If the rotor of our benchtop centrifuge bursts at 4,700 rpm, its four buckets carry about 18 kJ. We need the barrier that keeps the pieces inside. It stands on the steel base plate, round the cold chamber.

Heights are from the base plate's top, radii from the rotor axis, angles anticlockwise from the right, seen from above.

- Chamber bowl: its rim rests on this part at 264 mm, out to radius 262 mm.
- Evaporator coil on the bowl: reaches radius 235 mm. Insulating foam fills the space outside it.
- Two refrigerant pipes, 6 and 8 mm, cross at −3° and 8.2°, centred 250 mm up. They are already on the bowl when it is lowered in.
- Motor cables, release cords and cooling air cross at 45°, 135°, 225° and 315°, up to 35 mm above the base.
- The power supply leaves room out to radius 266 mm.

Build rate: 2,500 a year, one per machine.

A burst throws pieces outward in any direction, so the barrier is a round wall that takes the blow in hoop tension. Flat sides would bend.

It is S235 plate, 6 mm thick and 264 mm high, laser-cut flat, rolled to a 256 mm inner radius and welded. The ring holds about 0.0025 m³ of steel. At 235 MPa yield, 18 kJ needs 18,000 / (235 × 10⁶ × 0.0025) = about 3% stretch if the whole ring shares it. A real blow is more local, so containment still has to be tested.

The seam is at 180°, midway between two arches and away from the pipe slots. It is welded through, because a hoop is only as strong as its joint.

Four arches, 80 mm wide and 40 mm high, pass cables and air. The feet between them are welded to the base. The two pipe slots are 16 mm wide and open at the top, so the bowl can be lowered in with its pipes attached.

The model, in build123d:

```python
"""Guard ring. z = 0 is the bench, 21 mm below the base plate's top."""

from math import asin, atan2, cos, degrees, radians, sin
from build123d import *

CUT = Mode.SUBTRACT


def polar(r, angle):
    return r * cos(radians(angle)), r * sin(radians(angle))


BASE_Z = 13
BASE_T = 8
FLOOR = BASE_Z + BASE_T
DECK_Z = 290
DECK_T = 4
BOWL_R = 226
BOWL_T = 1
BOWL_TOP = DECK_Z - DECK_T
GUARD_R, GUARD_T = 256, 6
GUARD_ARCH, PIPE_SLOT = (80, 40), (16, 262)  # width, height; width, floor
COIL_D = 8
COIL_PITCH = 32
COIL_Z = 144
COIL_FROM = 12
COIL_SWEEP = 1428
COIL_TAIL = 37
COIL_R = BOWL_R + BOWL_T + COIL_D / 2
COIL_PATH = Edge.make_helix(COIL_PITCH, COIL_PITCH * COIL_SWEEP / 360, COIL_R).moved(Location((0, 0, COIL_Z), COIL_FROM))
COIL_IN, COIL_OUT = (Vector(polar(1, COIL_FROM + sweep + 90)) for sweep in (0, COIL_SWEEP))
KNEE, RISER = COIL_PATH @ 1 + COIL_OUT * COIL_TAIL, COIL_PATH @ 0 - COIL_IN * 62
PIPE_ANGLES = (degrees(atan2(RISER.Y, RISER.X)), degrees(asin(KNEE.Y / (GUARD_R + GUARD_T / 2))))


def outline(points):
    """A face through points (u, v) or (u, v, corner radius)."""
    face = Face(Wire.make_polygon([p[:2] for p in points]))
    for u, v, r in (p for p in points if len(p) > 2):
        face = face.fillet_2d(r, [face.vertices().sort_by_distance((u, v, 0))[0]])
    return face if face.normal_at().Z > 0 else -face


def turned(points):
    """A solid of revolution about z through points (radius, z)."""
    return Solid.revolve(Plane.XZ * outline(points), 360, Axis.Z)


ARCH_ANGLES = (45, 135, 225, 315)


def guard_cut(angle, width, z0, z1):
    """A notch as it comes out of the rolls: its sides point to the axis."""
    half = degrees(width / 2 / (GUARD_R + GUARD_T / 2))
    return Solid.extrude(Pos(0, 0, z0) * outline([(0, 0), polar(300, angle - half), polar(300, angle + half)]), (0, 0, z1 - z0))


with BuildPart() as ring:
    add(turned([(GUARD_R, FLOOR), (GUARD_R + GUARD_T, FLOOR), (GUARD_R + GUARD_T, BOWL_TOP - BOWL_T), (GUARD_R, BOWL_TOP - BOWL_T)]))
    add([guard_cut(a, GUARD_ARCH[0], FLOOR, FLOOR + GUARD_ARCH[1]) for a in ARCH_ANGLES], mode=CUT)  # air and cables to the motor
    add([guard_cut(a, *PIPE_SLOT, DECK_Z) for a in PIPE_ANGLES], mode=CUT)

result = ring.part
```
